All the current of an eight-motor drone is shared out by two conductors, one for each pole. Both should be the same part. Every connection lies on a circle of 54 mm radius; angles count from the drone's left side, anticlockwise as seen from above.

- Two batteries: ring terminals for M8, 21 mm wide, at 0 and 180 degrees.
- Eight motors: ring terminals for M6, 11 mm wide, at 22.5 degrees and every 45 from there.
- Two auxiliary feeds: M6 at 45 and 225 degrees.
- Insulating posts with M4 studs at 90, 135, 270 and 315 degrees.

The M6 screws reach 6 mm past their terminals and the M8 ones 6.6 mm, and no nuts can be held behind. Hover takes 530 A in all, and full thrust 1,080 A for up to a minute. The conductor will be potted in a ring-shaped room, 80 mm inside and 172 mm outside. 300 a year.

The batteries feed from opposite sides, so a closed ring is the natural shape: each battery's current splits both ways, and no section carries more than a quarter of the total.

The ring is cut by laser from 6 mm copper, 90 mm inside and 126 mm outside, and the connections lie in the middle of its 18 mm width. The narrowest loaded section is at the M6 holes next to a battery, where 12 x 6 = 72 mm² remains. It carries 530 / 4 = 132 A in hover, or 1.8 A/mm², and 3.8 A/mm² at full thrust. That is modest for copper, which matters because potting holds the heat in.

Six millimetres also gives the screws a full thread, so the terminals need no nuts. Ten M6 and two M8 threads are tapped, and four 4.5 mm holes pass the posts' studs. Tin plating keeps the contact faces from oxidising.

The part in FreeCAD (millimetres):

```python
"""Busbar."""

import math

import FreeCAD as App
import Part
from FreeCAD import Vector

ARMS = range(8)
ARM_ANGLES = [22.5 + 45 * k for k in ARMS]  # from +x; the nose points to -y
CLEAR = {3: 3.4, 4: 4.5, 5: 5.5, 6: 6.6, 8: 9}
BUS_D = 126
BUS_ID = 90
BUS_T = 6
BUS_R = 54
BUS_POST_R = 54
FEED_ANGLES, PACK_ANGLES, POST_ANGLES = [45, 225], (0, 180), (90, 135, 270, 315)


def sin(a):
    return math.sin(math.radians(a))


def cos(a):
    return math.cos(math.radians(a))


def polar(r, angle):
    """The point r out along angle."""
    return Vector(r * cos(angle), r * sin(angle), 0)


BUS_POSTS = [polar(BUS_POST_R, a) for a in POST_ANGLES]
BUS_THREADS = [(6, [polar(BUS_R, a) for a in ARM_ANGLES + FEED_ANGLES]), (8, [polar(BUS_R, a) for a in PACK_ANGLES])]

bar = Part.makeCylinder(BUS_D / 2, BUS_T)
holes = [Part.makeCylinder(BUS_ID / 2, BUS_T)]
for d, spots in BUS_THREADS + [(CLEAR[4], BUS_POSTS)]:
    for spot in spots:
        holes.append(Part.makeCylinder(d / 2, BUS_T, spot))

result = bar.cut(holes)
Part.show(result)
```
